Behind each angled end of a model bulldozer's blade, something must catch the blade when its cutting edge sinks into carpet or loose material.

Datum: the underside of the beam behind the blade, 2.5 mm behind the rear one of two holes; x forward, z up, in mm.

- Two 3.2 mm round holes, 7.8 deep, open in the underside at x = 2.5 and 12. The beam is flat there from x = 0 to 15.
- The blade's rear face is at x = 15.2 down to z = -2. From there its lip slopes forward, from (17.6, -2) to (51.6, -32), where the cutting edge is.
- A stub of cross axle, 4.7 mm over its arms, is held at (26, -22) and stands out towards the blade's middle.
- Upward load at the foot: about 6 N, at which the model's nose lifts.
- Left and right alike, 40,000 a year. Fitted by hand, without glue.

The bracket hangs from the beam and follows the back of the lip, about 0.5 mm clear of the lip's top corner at (15.2, -2) and at least 1 mm behind it elsewhere. Its foot reaches down to z = -28, 4 mm higher than the edge, so it touches only when the edge has sunk in. Until then the edge cuts freely.

Two pegs, 3.25 mm across and 7 mm long, press into the beam's holes; two stop the bracket from turning. The foot lies ahead of both, so 6 N there acts about 22 mm in front of the seat's front edge and tries to draw the rear peg out with 6 x 22 / 11 = 12 N. Whether the 0.05 mm press fit holds that has to be tested.

It is a flat part, 7.8 mm thick, moulded in ABS and parted at mid-thickness, with the pegs on the parting line. A 2 mm web and a 1.2 mm rim keep the walls even. The profile is the same on both faces, so it fits left and right. A cross hole, 0.05 mm tight, holds the stub axle.

CAD program (CadQuery, mm):

```python
"""Lip bracket. Skid behind the lip of the blade's angled end: x forward, y up; the brief's datum lies at (0, -3.9)."""

import cadquery as cq

U = 8
GAP = 0.2
BAR = 3.2
TIGHT = 0.05
AXLE, AXLE_ARM = 4.7, 1.85  # the stub axle: 4.7 over its arms, 0.1 under the standard 4.8, and each arm's width
BEAM = U - GAP
ROOF = 1.2
WEB = 2
DRAFT = 0.6
LAND = 2.8
BRACKET_PEGS = (2.5, 12)
BRACKET_AXLE = (26, -26)


def cross(length, less=0):
    """The standard cross section, along z about the origin."""
    return (
        cq.Workplane("XY")
        .box(AXLE + 1, AXLE_ARM - less, length)
        .union(cq.Workplane("XY").box(AXLE_ARM - less, AXLE + 1, length))
        .intersect(cq.Workplane("XY").circle((AXLE - less) / 2).extrude(length / 2, both=True))
    )


def girder(outline, axle):
    """An I-section beam about the XY plane: rim, web and boss."""
    boss = cq.Workplane("XY").center(*axle).circle((BEAM + 0.5) / 2).extrude(BEAM, taper=1.5)
    pockets = (
        cq.Workplane("XY", origin=(0, 0, WEB / 2))
        .polyline(outline)
        .close()
        .offset2D(-ROOF, "intersection")
        .extrude(BEAM / 2, taper=-DRAFT)
        .cut(boss)
        .solids()
        .filter(lambda pocket: pocket.Volume() > 24)
    )
    lead_in = cq.Workplane("XY", origin=(*axle, LAND)).circle(AXLE / 2).extrude(2, taper=-12)
    return (
        cq.Workplane("XY")
        .polyline(outline)
        .close()
        .extrude(BEAM / 2, taper=DRAFT)
        .cut(pockets)
        .cut(lead_in)
        .mirror("XY", union=True)
        .cut(cross(60, TIGHT).translate((*axle, 0)))
    )


outline = [(0, -12), (24, -31), (36, -32), (42.5, -29.5), (14, -5.5), (13.7, -BEAM / 2), (0, -BEAM / 2)]

# Round pegs, rooted 0.3 into the rim
pegs = (
    cq.Workplane("ZX", origin=(0, -BEAM / 2 - 0.3, 0))
    .pushPoints([(0, x) for x in BRACKET_PEGS])
    .circle((BAR + TIGHT) / 2)
    .extrude(7 + 0.3)
)

result = girder(outline, BRACKET_AXLE).union(pegs)
```
